A robot track's guide rail and gear rack lie side by side on a welded box beam. This part carries both over the beam's last 2,080 mm.

Positions in mm: across from the rail's inner edge, positive toward the rack; along from the near end of that stretch.
- Beam top: -77.5 to 122.5 across.
- Rail: -45 to 0; it ends 1,995 along. Its 19 M12 screws are at -22.5, from 52.5 along at 105 pitch.
- Rack: back at 133.5, tooth roots at 163.5; it ends 1,400 along. Its 11 M8 screws are at 145.5, from 87.5 along at 125 pitch. 8 mm dowels at 367, 433 and 1,367 enter 15 deep.
- Rail and rack sit parallel, 20 above the beam.
- Four posts, 70 across x 25, are welded on at 92.5 across; 265, 815, 1,365 and 1,915 along.
- Loads: rack thrust 16 kN; about 35 kN down on the rail.
- 40 a year.

Rail and rack must run parallel, and welding would pull finished seats out of line. So this is S355 flat bar, 220 x 25 mm and 2,076 long, which is welded to the beam and stress-relieved with it before its seats are milled.

Milling 5 mm deep leaves both seats 20 mm above the beam. It also leaves two shoulders, at 0 and 133.5, against which rail and rack are cramped while their screws are tightened. The 133.5 mm land between them stays as rolled and takes the posts. Four 9 mm holes in it serve the fixture.

The bar reaches 45 mm past the beam's inner face, so that it supports the rack to 4 mm beyond the tooth roots. All threads go through the 20 mm. If two dowels took the whole thrust, they would press on their holes with 16,000 / (2 x 8 x 15) = 67 MPa, which S355 bears easily.

The model, in build123d:

```python
"""Far rack pad.

X runs across and Y along, as in the brief, but from the bar's middle: X = 0 is 57.5 across, Y = 0 is 1,040 along. Z = 0 is the beam's top.
The places of rail and rack below count from the track's middle line (342.5 across) and its near end (6,300 before this stretch).
"""

import math
from collections import namedtuple
from build123d import *

BED_L = 8400
END_T = 20
MILLED = 5  # what the gantry mill takes off the seats after welding
PAD_W, PAD_T, PAD_X, PAD_GAP = 220, 20, 285, 4
PAD_ENDS = [END_T, *(k * BED_L / 4 for k in (1, 2, 3)), BED_L - END_T]  # two lengths to a beam, each within the gantry's travel
RAIL_X = 365
RAIL_W = 45
RAIL_PITCH = 105
RAIL_N = 26
RAILS = 3
RACKS = 7
RACK_L, RACK_W, RACK_TIP, RACK_PITCH, RACK_HOLE = 1000, 39, -170, 125, 27
CAM_X = 187.5
CAM_END = 1100
CAM_HOLES = (25, 95)
WAYS = {"+x": (1, 0, 0), "-x": (-1, 0, 0), "+y": (0, 1, 0), "-y": (0, -1, 0), "+z": (0, 0, 1), "-z": (0, 0, -1)}
ON_FLOOR = (Align.CENTER, Align.CENTER, Align.MIN)
CUT = Mode.SUBTRACT


def point(axis, level, spot):
    """A point at that level of the axis; spot gives its other two coordinates, in the order x, y, z."""
    rest = list(spot[:2])
    rest.insert("xyz".index(axis[-1]), level)
    return Vector(*rest)


def at(origin, z="+z", x=None):
    """A place whose Z and X axes point the named ways."""
    return Location(Plane(origin, x_dir=WAYS[x or ("+y" if z[1] == "x" else "+x")], z_dir=WAYS[z]))


def on(way, level, spots=((0, 0),)):
    """Places on a face that looks that way."""
    return [at(point(way, level, spot), way) for spot in spots]


def polar(r, degrees, centre=(0, 0)):
    return centre[0] + r * math.cos(math.radians(degrees)), centre[1] + r * math.sin(math.radians(degrees))


def row(n, pitch, middle=0):
    return [middle + pitch * (k - (n - 1) / 2) for k in range(n)]


def hull(axis, level, circles, grow=0):
    """The outline of a band laid round circles (u, v, r), which are given anticlockwise."""
    if len(circles) == 1:
        return Wire.make_circle(circles[0][2] + grow, Plane(at(point(axis, level, circles[0]), "+" + axis[-1])))
    pairs = list(zip(circles, circles[1:] + circles[:1]))
    leave = [math.degrees(math.atan2(b[1] - a[1], b[0] - a[0]) - math.acos((a[2] - b[2]) / math.dist(a[:2], b[:2]))) for a, b in pairs]
    rim = lambda c, angle: point(axis, level, polar(c[2] + grow, angle, c))
    edges = []
    for k, (a, b) in enumerate(pairs):
        middle = leave[k - 1] + (leave[k] - leave[k - 1]) % 360 / 2
        edges += [Edge.make_three_point_arc(rim(a, leave[k - 1]), rim(a, middle), rim(a, leave[k])), Edge.make_line(rim(a, leave[k]), rim(b, leave[k]))]
    return Wire(edges)


Feature = namedtuple("Feature", "kind places d depth above more", defaults=(0, None))


def drilled(places, d, depth, above=0):
    return Feature("drill", places, d, depth, above)


def tapped(places, d, depth, pitch=None):
    return Feature("tap", places, d, depth, 0, pitch)


def reamed(places, d, depth):
    return Feature("ream", places, d, depth)


def rebated(place, length, width, above):
    """An open step along the place's X: its shoulder stands on that axis, and its floor runs out toward +Y."""
    return Feature("rebate", [place], width, 0, above, length)


def machine(features):
    """Cuts the features out of the part that is being built."""
    for f in features:
        if f.kind == "rebate":
            with Locations(*f.places):
                Box(f.more, f.d, f.above, align=(Align.CENTER, Align.MIN, Align.MIN), mode=CUT)
            continue
        if f.kind == "slot":
            with BuildSketch(*f.places) as slots:
                SlotCenterToCenter(f.more, f.d)
            extrude(slots.sketch, -f.depth, mode=CUT)
            continue
        if f.kind == "face":
            way, level, circles = f.more
            add(Solid.extrude(Face(hull(way, level, circles)), Vector(WAYS[way]) * f.above), mode=CUT)
            continue
        tip = 0 if f.kind in ("bore", "spot") else 0.3 * f.d
        half = Wire.make_polygon([(0, 0, f.above), (f.d / 2, 0, f.above), (f.d / 2, 0, -f.depth), (0, 0, -f.depth - tip)])
        with Locations(*f.places):
            add(Solid.revolve(Face(half), 360, Axis.Z), mode=CUT)


RAIL_SCREW_Y = row(RAILS * RAIL_N, RAIL_PITCH, BED_L / 2)
RACK_Y = row(RACKS, RACK_L, (BED_L - RACK_L) / 2)
RACK_HOLES = row(RACK_L // RACK_PITCH, RACK_PITCH, RACK_L / 2)
RACK_PINS = [33, RACK_L - 33]
RAIL_SCREWS = [(s * RAIL_X, y) for s in (-1, 1) for y in RAIL_SCREW_Y]
RACK_SCREWS, RACK_DOWELS = ([(RACK_TIP - RACK_HOLE, start + y) for start in RACK_Y for y in holes] for holes in (RACK_HOLES, RACK_PINS))
CAM_SCREWS = [(CAM_X, y) for hole in CAM_HOLES for y in (CAM_END + hole, BED_L - CAM_END - hole)]
PADS = {1: ("Rail pad", "Middle rail pad", "Middle rail pad", "Far rail pad"), -1: ("Near rack pad", "Second rack pad", "Third rack pad", "Far rack pad")}  # on each side, from the near end
PAD_SPANS = [((a + b) / 2, b - a - PAD_GAP) for a, b in zip(PAD_ENDS, PAD_ENDS[1:])]  # middle and length
PAD_CLAMP_X, PAD_CLAMP_Y = 25, row(4, 600)  # fixture holes


def pad_span(name):
    """Side, middle and length of its first copy."""
    return next((side, *PAD_SPANS[names.index(name)]) for side, names in PADS.items() if name in names)


def over_pad(name, spots):
    side, middle, length = pad_span(name)
    return [(x, y) for x, y in spots if x * side > 0 and abs(y - middle) < length / 2]


def pad_cuts(name):
    """Two seats, whose shoulders are the datums of rail and rack, and their holes"""
    side, middle, length = pad_span(name)
    holes = lambda spots: on("+z", PAD_T, shifted(over_pad(name, spots), (-side * PAD_X, -middle)))
    shoulders = [side * (x - PAD_X) for x in (RAIL_X - RAIL_W / 2, RACK_W - RACK_TIP)]
    cuts = [drilled(on("+z", PAD_T + MILLED, [(side * PAD_CLAMP_X, y) for y in PAD_CLAMP_Y]), 9, PAD_T + MILLED),
            *[rebated(at((x, 0, PAD_T), "+z", "-y" if x > 0 else "+y"), length, PAD_W / 2 - abs(x), MILLED) for x in shoulders],
            tapped(holes(RAIL_SCREWS), 12, PAD_T), tapped(holes(CAM_SCREWS), 6, PAD_T), tapped(holes(RACK_SCREWS), 8, PAD_T), reamed(holes(RACK_DOWELS), 8, PAD_T)]
    return [cut for cut in cuts if cut.places]


def shifted(spots, by):
    return [(x + by[0], y + by[1]) for x, y in spots]


name = "Far rack pad"

with BuildPart() as piece:
    Box(PAD_W, pad_span(name)[2], PAD_T + MILLED, align=ON_FLOOR)
    machine(pad_cuts(name))

result = piece.part
```
